An arm that overruns its travel must be caught between its drive wall and itself. Datum: the shoulder axis, heights from the wall, angles from outward, up positive. A 90 mm reducer nose stands 15 mm out of the wall; the arm's face passes at 25 mm. A recess in the wall leaves 141 mm of diameter. The arm carries a 16 mm pin on radius 56.5, ending 7 mm from the wall. It works from -55° to 48° and must meet a buffer 0.5° later. Each buffer is a polyurethane block 34 long, 20 wide and 18 high behind a 5 mm steel shoe, and must be free to bulge. The wall offers, on a 109 mm circle, M5 threads at 50.5°, 108°, 185.5° and 320.5°, and 10 mm dowels standing 15.5 mm out at 140.5° and 230.5°. A 6 mm setting pin passes at 5.5°. Worst blow 1,070 N m. We need 600 a year.

1,070 N m on a 56.5 mm radius is 19 kN at the pin. Over the block's 20 x 18 mm end that is 53 MPa, which 6061-T6 bears. A ring turned from tube, 136 x 90 mm and 23 high, leaves 2 mm to the arm.

The pin's groove is 17 mm wide and 19.5 deep. Its 3.5 mm floor stays 3.5 mm clear of the pin, enough for the low heads of two M5 screws in its path. The other two screws are sunk in solid metal.

Each buffer and shoe fill a straight slot 39 mm long, milled right across the ring, so the block can bulge at both sides.

The bore alone centres the ring on the reducer's nose. The dowel holes are 10.1 mm, so the ring goes on even if the dowels scatter a little. They take the torque: 1,070 / 0.109 = 9.8 kN each if they share it.

The part in OpenSCAD (millimetres):

```openscad
// Stop ring. z = 0 lies on the wall, z points toward the arm. Each buffer stands in a slot that is open at both sides, where it can bulge.

$fn = 180;
eps = 0.01;

SWING_UP = 23;  // from level
SWING_DOWN = 80;
OVERRUN = 0.5;  // from the software limits to the buffers
CLEARANCE = 5.5;  // M5
LEAD_IN = 0.5;
RING_SEAT_T = 45;
REDUCER_D = 90;
REDUCER_CIRCLE = 109;
REDUCER_SCREW_ANGLES = [28:45:359];
RING_D = 136;
RING_T = 22;
RING_CHAMFER = 1;
STOP_R = 56.5;  // the arm's dowel
STOP_ANGLE = 25;
STOP_PIN = [16, 45];
GROOVE_W = 17;
GROOVE_DEPTH = 19.5;
BUFFER_L = 34;
SHOE_T = 5;
PIN_LEAD = 24;  // a block lies along a tangent; the pin meets its shoe so far short of where that touches
SLOT_FROM = STOP_PIN[0] / 2 - PIN_LEAD;
SLOT_L = SHOE_T + BUFFER_L;
SLOT_LEAD = OVERRUN + asin(PIN_LEAD / STOP_R);
SLOT_ANGLES = [STOP_ANGLE - SWING_DOWN - SLOT_LEAD, STOP_ANGLE + SWING_UP + SLOT_LEAD];
BETWEEN_SCREWS = [for (a = REDUCER_SCREW_ANGLES) (a + 22.5) % 360];  // the wall's other holes lie under the reducer's flange, which closes them
RING_SCREW_ANGLES = [for (k = [0, 6]) BETWEEN_SCREWS[k]];  // the screws lie on the groove's floor
RING_DOWEL_ANGLES = [for (k = [2, 4]) BETWEEN_SCREWS[k]];
ZERO_ANGLE = BETWEEN_SCREWS[7];
RING_BOLT_ANGLES = [108, BETWEEN_SCREWS[3]];  // where the ring is solid
RING_BOLT_GRIP = 16.5;
RING_COUNTERBORE_D = 10;
RING_DOWEL_DEPTH = 16.5;
RING_DOWEL_DRILL = 9.8;  // in the ring, with room: the reducer's nose alone centres it
RING_DOWEL_BORE = 10.1;
ZERO_CLEARANCE = 7;

RING_H = RING_SEAT_T - RING_T;
RING_FLOOR = RING_H - GROOVE_DEPTH;

function polar(r, angle) = [r * cos(angle), r * sin(angle), 0];

module circle_of(d, angles) {
    for (a = angles) translate(polar(d / 2, a)) children();
}

// The half section (radius, z) of a ring with chamfered edges.
module chamfered_band(inner, outer, h, c) {
    polygon([
        [inner / 2 + c, 0], [outer / 2 - c, 0],
        [outer / 2, c], [outer / 2, h - c],
        [outer / 2 - c, h], [inner / 2 + c, h],
        [inner / 2, h - c], [inner / 2, c]
    ]);
}

// A blind hole that runs down from z = 0 and ends in the drill's point.
module drilled(d, depth) {
    rotate_extrude()
        polygon([[0, 1], [0, -depth - 0.3 * d], [d / 2, -depth], [d / 2, 1]]);
}

// A flat-bottomed bore with a lead-in.
module seat(d, depth) {
    rotate_extrude()
        polygon([
            [0, eps], [0, -depth], [d / 2, -depth], [d / 2, -LEAD_IN],
            [d / 2 + LEAD_IN, 0], [d / 2 + LEAD_IN, eps]
        ]);
}

module through_hole(d) {
    translate([0, 0, -1]) cylinder(d = d, h = RING_H + 2);
}

module groove() {
    rotate([0, 0, SLOT_ANGLES[0]])
        rotate_extrude(angle = SLOT_ANGLES[1] - SLOT_ANGLES[0])
            translate([STOP_R - GROOVE_W / 2, RING_FLOOR])
                square([GROOVE_W, GROOVE_DEPTH + 1]);
}

module slots() {
    for (i = [0, 1])
        rotate([0, 0, SLOT_ANGLES[i]])
            mirror([0, 1 - i, 0])
                translate([0, SLOT_FROM, RING_FLOOR])
                    cube([RING_D, SLOT_L, GROOVE_DEPTH + 1]);
}

module ring() {
    difference() {
        rotate_extrude() chamfered_band(REDUCER_D, RING_D, RING_H, RING_CHAMFER);
        groove();
        slots();
        circle_of(REDUCER_CIRCLE, RING_BOLT_ANGLES) {
            through_hole(CLEARANCE);
            translate([0, 0, RING_BOLT_GRIP])
                cylinder(d = RING_COUNTERBORE_D, h = RING_H - RING_BOLT_GRIP + 1);
        }
        circle_of(REDUCER_CIRCLE, RING_SCREW_ANGLES) through_hole(CLEARANCE);
        circle_of(REDUCER_CIRCLE, RING_DOWEL_ANGLES) rotate([180, 0, 0]) {
            drilled(RING_DOWEL_DRILL, RING_DOWEL_DEPTH);
            seat(RING_DOWEL_BORE, RING_DOWEL_DEPTH - 0.5);
        }
        circle_of(REDUCER_CIRCLE, [ZERO_ANGLE]) through_hole(ZERO_CLEARANCE);
    }
}

ring();
```
